A powered leg carries its battery on the flat outer side of the knee's gear case. The cradle locates it there. Positions are x backward and y downward from the pack's upper front corner. Heights are from the case. The pack's top leans 25° forward of the shank's line, and x and y lean with it.
- Pack: 56 mm (x) × 138 mm (y) × 34 mm, 620 g. Its leads leave the lower end at x 14, 26 mm above the pack's inner face.
- Case threads: M3 at (30, 14), (16, 84) and (26, 122).
- Bearing flanges on the case: 38 mm across and 3.5 mm high at (41, 46); 30 mm across and 2.5 mm high at (43, 109).
- A strap, 25 × 1 mm, goes round the pack at y 57 and must hold it to the cradle.
- With the strap open and the wearer standing, the pack must not slide off. It comes out forward after lifting 10 mm at most.
- The pack's outer face: within 45 mm of the case.
- Ten a year.

The bearing flanges stand where the pack has to go, so the cradle's floor bridges them. It is 6.5 mm thick, with recesses that clear the flanges by 0.6 mm in height. Both recesses would break through the back edge in feather edges, so each opens there through a clean 25 mm mouth.

PA12 is sintered without a mould and takes such pockets freely. The screws are countersunk below the pack, so nothing presses into its cells.

The back wall is as high as the pack. At the front there are only two corner lips, 8 mm high: enough to hold the pack while the strap is open, and low enough to lift it over. The lower end wall is equally low where the leads leave.

The strap runs in a groove 1.5 mm deep under the pack. Where this crosses the larger recess only 0.9 mm of floor remains, which is the spot to watch.

The part in build123d (millimetres):

```python
"""Battery cradle. X and Y start at the pack's upper front corner, but Y runs up, so that places below it are negative.
The case's face is at Z = -36, and heights from it run toward -Z."""

import math
from dataclasses import dataclass
from build123d import *

KNEE_BENT, KNEE_STRAIGHT, KNEE_FOLDED = 100, -5, 115
SHANK_LENGTH = 410
BACK = -36
DECK = 4.5
LEAD_IN = 0.4
SECOND_BEARING = (10, 22, 6, 13.8)
FIRST_BEARING = (6, 15, 5, 8.9)
ECCENTRIC = 0.5
CHAIN_PITCH = 6.35
CHAIN_LINKS = 46
TOOTH_SEAT = 1.7
TOOTH_TIP = 1.1
ADDENDUM = 1.6
PINION_TEETH, MIDDLE_TEETH = 9, 39
KNEE_CLOCKING = 90  # turn of the knee's output sprocket on its shaft, in degrees
FIRST_HEX = 6.3
BELT_PITCH, BELT_WIDTH, BELT_Z, BELT_BACK, BELT_LAND = 2, 12, -13.5, 0.38, 0.254
BELT_TOOTH = (0.6, 0.28, 0.7)  # half widths at land and tip, height; the tooth is round
GROOVE_DEPTH, GROOVE_FLANK, GROOVE_FLOOR = 0.75, 20, 0.82  # hobbed with straight flanks, and the tips rounded by tumbling
PULLEY_FACE, PULLEY_BACK, PULLEY_WEB, PULLEY_HUB = BELT_Z + 6.5, BELT_Z - 6.5, 2, 13
IDLER_D = 13
IDLER_REACH = 14.5
IDLER_ANGLE = 30
CUP_BOLT_RADIUS, CUP_ANGLES = 20.5, (60, 120, 240, 300)
STOP_RADIUS = 28
STOP_RING = 14
LUG_WIDTH = 13
STOP_LEAD = math.degrees(math.asin((LUG_WIDTH + STOP_RING) / 2 / STOP_RADIUS))
KNEE_LUG = (-15, 5)
CONNECTOR_PINS = [(-26, 243), (-11, 236)]
SENSOR_AT, SENSOR_SLANT, SENSOR_EYES = (40, 188.5), -10, [(26, -20), (36, 3)]
BATTERY, BATTERY_AT, BATTERY_SLANT, BATTERY_Z = (56, 138, 34), (-72, 365), 25, -42.5
STRAP_WIDTH, STRAP_THICK, STRAP_Y, CRADLE_WALL, CRADLE_LIP = 25, 1, -57, 2.5, (5, 8)
CRADLE_SCREWS, CRADLE_SCREW_SEAT = [(30, -14), (16, -84), (26, -122)], BATTERY_Z + 1.6
CARRIER_ROOM = 0.6
CARRIER_MOUTH = 25  # the cradle's recesses for the bearing carriers open squarely through its back edge


def polar(radius, angle, centre=(0, 0)):
    return centre[0] + radius * math.cos(math.radians(angle)), centre[1] + radius * math.sin(math.radians(angle))


def ring(radius, angles, centre=(0, 0), turn=0):
    return [polar(radius, a + turn, centre) for a in angles]


def spaced(count):
    return [k * 360 / count for k in range(count)]


def spot(point, z=0, turn=0):
    return Pos(point[0], point[1], z) * Rot(0, 0, turn)


def plan(place, points):
    """Points of a placed piece, seen along the shank's Z."""
    return [tuple((place * Pos(*p)).position)[:2] for p in points]


def bends(circles):
    """A taut band, anticlockwise round circles: for each, its centre, radius, and the arc's first angle and sweep."""
    headings = []
    for (x0, y0, r0), (x1, y1, r1) in zip(circles, circles[1:] + circles[:1]):
        headings.append(math.degrees(math.atan2(y1 - y0, x1 - x0) + math.asin((r0 - r1) / math.hypot(x1 - x0, y1 - y0))))
    arcs = []
    for k, (x, y, r) in enumerate(circles):
        side = math.copysign(1, r)
        arcs.append(((x, y), abs(r), headings[k - 1] - 90 * side, side * (side * (headings[k] - headings[k - 1]) % 360)))
    return arcs


def band(circles, grow=0):
    """The face inside such a band."""
    if len(circles) == 1:
        return disc(circles[0], 2 * (circles[0][2] + grow))
    arcs = [ring(r, (0, sweep / 2, sweep), centre, first) for centre, r, first, sweep in bends([(x, y, r + grow) for x, y, r in circles])]
    edges = []
    for arc, following in zip(arcs, arcs[1:] + arcs[:1]):
        edges += [Edge.make_three_point_arc(*arc), Edge.make_line(arc[2], following[0])]
    return Face(Wire(edges))


def polygon(points):
    face = Face(Wire.make_polygon(points))
    return face if face.normal_at().Z > 0 else Face(Wire.make_polygon(points[::-1]))


def disc(point, d):
    return Face(Wire.make_circle(d / 2)).moved(spot(point))


def oblong(x0, y0, x1, y1, r=0):
    corners = [(x0 + r, y0 + r), (x1 - r, y0 + r), (x1 - r, y1 - r), (x0 + r, y1 - r)]
    return band([(*c, r) for c in corners]) if r else polygon(corners)


def hexagon(flats):
    return polygon(ring(flats / math.sqrt(3), spaced(6)))


def pad(sketch, z0, z1, mode=Mode.ADD, on=Plane.XY):
    """Extrudes one sketch or several between two heights."""
    faces = [f for s in (sketch if isinstance(sketch, list) else [sketch]) for f in s.faces()]
    extrude([f.moved(on.location * Pos(0, 0, min(z0, z1))) for f in faces], amount=abs(z1 - z0), dir=on.z_dir, mode=mode)


def pocket(sketch, z0, z1, on=Plane.XY):
    pad(sketch, z0, z1, Mode.SUBTRACT, on)


def holes(points, d, z0, z1, on=Plane.XY):
    pocket([disc(p, d) for p in points], z0, z1, on)


def spin(section, mode=Mode.ADD, at=Location()):
    """Revolves a half section of (radius, z)."""
    revolve(Face(Wire.make_polygon([(r, 0, z) for r, z in section])).moved(at), Axis.Z.located(at), mode=mode)


def countersinks(places, d, depth):
    """Clearance holes for ISO 10642 screws, down each place's Z."""
    for place in places:
        spin([(0, 0), (1.12 * d, 0), (0.55 * d, -0.57 * d), (0.55 * d, -depth), (0, -depth)], Mode.SUBTRACT, place)


def sprocket_radius(teeth):
    return CHAIN_PITCH / 2 / math.sin(math.pi / teeth)


def pulley_radius(teeth):
    return teeth * BELT_PITCH / 2 / math.pi


IDLER_AT = polar(IDLER_REACH, IDLER_ANGLE)


class Stage:
    """A chain or belt of a whole number of pitches: its wheel at the origin and its pinion on +X."""

    def __init__(self, wheel_at, heading, wheel_turn, wheel, pinion, count, belt=False):
        self.wheel, self.pinion, self.count, self.belt = wheel, pinion, count, belt
        self.pitch, self.ratio = BELT_PITCH if belt else CHAIN_PITCH, wheel / pinion
        near, far = 68 if belt else 60, 90
        while far - near > 1e-6:
            self.distance = (near + far) / 2
            self.arcs = bends(self.circles())
            near, far = (self.distance, far) if sum(self.lengths()) < count else (near, self.distance)
        self.heading, self.place = heading, spot(wheel_at, 0, heading)
        self.wheel_at, self.pinion_at = wheel_at, polar(self.distance, heading, wheel_at)
        # Rollers and belt teeth lie in the wheel's gaps, and so set the pinion's angle
        self.start = (wheel_turn - heading - self.arcs[0][2]) * wheel / 360 % 1
        k = len(self.arcs) - 1
        self.wheel_turn = wheel_turn
        self.pinion_turn = heading + self.arcs[k][2] + (self.start - sum(self.lengths()[:2 * k])) % 1 * 360 / pinion

    def circles(self):
        if not self.belt:
            return [(0, 0, sprocket_radius(self.wheel)), (self.distance, 0, sprocket_radius(self.pinion))]
        idler = (self.distance - IDLER_AT[0], -IDLER_AT[1], -IDLER_D / 2 - BELT_BACK)
        return [(0, 0, pulley_radius(self.wheel)), idler, (self.distance, 0, pulley_radius(self.pinion))]

    def lengths(self):
        """Arcs and straight runs in turn, in pitches."""
        out = []
        for (centre, r, first, sweep), (next_centre, next_r, next_first, _) in zip(self.arcs, self.arcs[1:] + self.arcs[:1]):
            step = self.pitch / r if self.belt else 2 * math.asin(self.pitch / 2 / r)
            out += [math.radians(abs(sweep)) / step, math.dist(polar(r, first + sweep, centre), polar(next_r, next_first, next_centre)) / self.pitch]
        return out

    def point(self, s, out=0):
        """The point s pitches along the loop, and so far outside its pitch line."""
        s = (s + self.start) % self.count
        for k, length in enumerate(self.lengths()):
            if s <= length:
                break
            s -= length
        centre, r, first, sweep = self.arcs[k // 2]
        side = math.copysign(1, sweep)
        if k % 2 == 0:
            return polar(r + side * out, first + sweep * s / length, centre)
        return polar(s * self.pitch, first + sweep + 90 * side, polar(r + side * out, first + sweep, centre))


@dataclass
class Carrier:
    """An eccentric bearing carrier with a domed flange."""
    bearing: tuple
    body: float
    flange: float
    height: float
    bolt_radius: float

    def outside(self):
        r, body = self.flange / 2, self.body / 2 - 0.02
        return [(0.6 * r, self.height), (0.85 * r, 0.7 * self.height), (r, 0.8), (r, 0), (body, 0), (body, LEAD_IN - DECK), (body - LEAD_IN, -DECK)]


LARGE_CARRIER = Carrier(SECOND_BEARING, body=26, flange=38, height=3.5, bolt_radius=15.5)
SMALL_CARRIER = Carrier(FIRST_BEARING, body=19, flange=30, height=2.5, bolt_radius=11.8)


@dataclass(eq=False)
class Unit:
    """One joint's gear case and its three stages, counted from the joint to the motor."""
    name: str
    joint: tuple
    turn: float
    headings: tuple
    teeth: tuple  # output sprocket, pulley, motor pinion, belt
    eccentrics: tuple
    stop_angles: tuple
    outline: list
    run_out: tuple  # the rounded edge leaves the outline after one circle, passes two others and returns
    screws: list
    dowels: list
    cross_pins: list
    notches: list

    def __post_init__(self):
        sprocket, pulley, pinion, belt = self.teeth
        self.output = Stage(self.joint, self.headings[0], self.turn, sprocket, PINION_TEETH, CHAIN_LINKS)
        self.middle = Stage(self.output.pinion_at, self.headings[1], self.output.pinion_turn, MIDDLE_TEETH, PINION_TEETH, CHAIN_LINKS)
        self.belt = Stage(self.middle.pinion_at, self.headings[2], self.middle.pinion_turn, pulley, pinion, belt, belt=True)
        self.second, self.first, self.motor = self.output.pinion_at, self.middle.pinion_at, self.belt.pinion_at
        self.carriers = [(kind, polar(-ECCENTRIC, turn, shaft), turn) for kind, shaft, turn in zip((LARGE_CARRIER, SMALL_CARRIER), (self.second, self.first), self.eccentrics)]
        self.edge = self.outline[:self.run_out[0] + 1] + self.run_out[1] + self.outline[self.run_out[2]:]
        self.cup_turn = self.headings[2] + 180
        self.cup_screws = ring(CUP_BOLT_RADIUS, CUP_ANGLES, self.motor, self.cup_turn)
        self.stop_turns = self.stop_angles[0] - STOP_LEAD, self.stop_angles[1] + STOP_LEAD
        self.stops = ring(STOP_RADIUS, self.stop_turns, self.joint)


FLIP = Rot(180, 0, 0)
SENSOR = spot(SENSOR_AT, 0, SENSOR_SLANT)
PACK = spot(BATTERY_AT, 0, BATTERY_SLANT)
LOWER_EYE, UPPER_EYE = plan(SENSOR, SENSOR_EYES)
KNEE = Unit(
    "Knee", (0, SHANK_LENGTH), KNEE_CLOCKING - KNEE_BENT, headings=(258, 297, 305.5), teeth=(35, 151, 16, 172), eccentrics=(-16, 25),
    stop_angles=(KNEE_LUG[0] - KNEE_FOLDED, KNEE_LUG[1] - KNEE_STRAIGHT),
    outline=[(0, SHANK_LENGTH, 43), (-21, 384, 31), (-14, 341, 47), (-137, 254, -100), (-27, 242, 6), (-10, 236, 6), (9, 220, -5), (20, 210, 4), (65, 194, -4.5),
             (*UPPER_EYE, 6.5), (58, 228, 32), (14, 285, 51), (71, 364, -40)],
    run_out=(3, [(-32, 160, 10), (86, 160, 10)], 10),
    screws=[(-45, 392), (-40.8, 294), (79, 200), (34, 335), (27, 366)], dowels=[(74, 263), (-48, 382)], cross_pins=[*CONNECTOR_PINS, UPPER_EYE],
    notches=[[(-50, 254), (-50, 220), (-2, 220), (-2, 242), (-20, 254)], [(66, 170), (95, 170), (95, 195.5), (66, 195.5)]])


def sprocket(teeth):
    """Tooth form for 04C chain, with a gap on +X."""
    r = sprocket_radius(teeth)
    return band([c for a in spaced(teeth) for c in ((*polar(r, a), -TOOTH_SEAT), (*polar(r + ADDENDUM - TOOTH_TIP, a + 180 / teeth), TOOTH_TIP))])


def pulley_outside(teeth):
    return 2 * (pulley_radius(teeth) - BELT_LAND)


def grooves(teeth):
    """The first lies on +X."""
    floor, mouth = pulley_outside(teeth) / 2 - GROOVE_DEPTH, GROOVE_FLOOR / 2 + math.tan(math.radians(GROOVE_FLANK))
    groove = polygon([(floor, -GROOVE_FLOOR / 2), (floor + 1, -mouth), (floor + 1, mouth), (floor, GROOVE_FLOOR / 2)])
    return [groove.moved(Rot(0, 0, a)) for a in spaced(teeth)]


def pulley_blank(teeth, outside):
    recess = round(pulley_outside(teeth) - 5.5)
    with BuildPart() as part:
        pad(disc((0, 0), outside), PULLEY_BACK, PULLEY_FACE)
        holes([(0, 0)], recess, PULLEY_BACK + PULLEY_WEB, PULLEY_FACE)
        pad(disc((0, 0), PULLEY_HUB), PULLEY_BACK, PULLEY_FACE)
        pad(disc((0, 0), 8.6), PULLEY_FACE, -DECK - 0.05)
        holes(ring(round(0.31 * recess), spaced(6)), round(0.25 * recess), PULLEY_BACK, PULLEY_FACE)
        pocket(hexagon(FIRST_HEX), PULLEY_BACK, 0)
    return part.part


def pulley(teeth):
    with BuildPart() as part:
        add(pulley_blank(teeth, pulley_outside(teeth)))
        pocket(grooves(teeth), PULLEY_BACK, PULLEY_FACE)
    return part.part


def belt(stage):
    land, tip, depth = BELT_TOOTH
    tooth = [(-land, 0), (-tip, depth), (tip, depth), (land, 0)]
    teeth = [stage.point(k + along / BELT_PITCH, -BELT_LAND - down) for k in range(stage.count) for along, down in tooth]
    with BuildPart() as part:
        pad(Face(band(stage.circles(), BELT_BACK).outer_wire(), [Wire.make_polygon(teeth)]), BELT_Z - BELT_WIDTH / 2, BELT_Z + BELT_WIDTH / 2)
    return part.part


depth, length, width = BATTERY
t, (lip, reach) = CRADLE_WALL, CRADLE_LIP
with BuildPart() as part:
    pad(oblong(0, -length - t - 1, depth + t, t, 5), BATTERY_Z, BACK)
    pad(oblong(depth - 22, -length - t - 1, depth + t, -8, 5), BATTERY_Z - width, BATTERY_Z)
    pad(oblong(0, -10, 22, t, 5), BATTERY_Z - 4, BATTERY_Z)
    pad([oblong(-t, -lip, lip, t, 2), oblong(-t, -length - t - 1, depth - 10, lip - length, 2)], BATTERY_Z - reach, BACK)  # lips keep the pack in while the strap is open
    pocket(oblong(-0.4, -length - 1.2, depth + 0.1, 0.3), BATTERY_Z - width, BATTERY_Z)
    pocket(oblong(-1, STRAP_Y - STRAP_WIDTH / 2 - 0.5, depth + 5, STRAP_Y + STRAP_WIDTH / 2 + 0.5), BATTERY_Z, BATTERY_Z + STRAP_THICK + 0.5)
    for kind, at, _ in KNEE.carriers:
        (x, y), floor = plan(PACK.inverse(), [at])[0], BACK - kind.height - CARRIER_ROOM
        holes([(x, y)], kind.flange + 1.5, floor, BACK)
        pocket(oblong(x, y - CARRIER_MOUTH / 2, depth + 2 * t, y + CARRIER_MOUTH / 2), floor, BACK)
    countersinks([spot(p, CRADLE_SCREW_SEAT) * FLIP for p in CRADLE_SCREWS], 3, 5)
    holes(CRADLE_SCREWS, 6.72, BATTERY_Z, CRADLE_SCREW_SEAT)

result = part.part
```
